We need a foot for each leg of a welded steel table that carries a packing robot: four a table, 800 a year. The leg is a 60 mm square tube with 3 mm walls, and it stands upright. Take the leg's axis as datum. The floor anchor is an M12 and stands 63 mm outward from it in both directions, and a socket must reach its nut past the leg. If the arm runs into its stops, one anchor pulls with about 4.5 kN, and the opposite foot presses down with about 5 kN. Outward of the leg's axis there are 136 mm of floor in each direction. The hall is dry and indoors, and the floor is wiped damp.

This is a flat plate with one hole, so I have it laser-cut from S235, which welds readily to the leg. It measures 130 × 130 × 10 mm. The leg stands 22 mm off centre in both directions. That leaves 13 mm of plate for the weld on its inner sides and puts the spare width outside, where the anchor is.

The 14 mm hole lies 41 mm from the centre both ways. A 24 mm washer there clears the leg's rounded corner by about 37 mm, enough for a socket.

The anchor pulls 49 mm from the leg's corner, measured along the diagonal. The plate is 165 mm wide across that line, so 4,500 × 49 / (165 × 10² / 6) gives about 80 MPa, a third of the yield strength. The corners are rounded to 10 mm.

The part in FreeCAD (millimetres):

```python
"""Table sole. The origin is the middle of its underside; the leg's axis stands at x = y = -22, and the anchor on the plus side."""

import FreeCAD as App
import Part
from FreeCAD import Vector

SOLE_W = 130
SOLE_T = 10
ANCHOR_HOLE = 14

sole = Part.makeBox(SOLE_W, SOLE_W, SOLE_T, Vector(-SOLE_W / 2, -SOLE_W / 2, 0))
upright = [e for e in sole.Edges if abs(e.CenterOfMass.z - SOLE_T / 2) < 1e-6]
sole = sole.makeFillet(10, upright)
sole = sole.cut(Part.makeCylinder(ANCHOR_HOLE / 2, SOLE_T, Vector(SOLE_W / 2 - 24, SOLE_W / 2 - 24, 0)))

result = sole
Part.show(result)
```
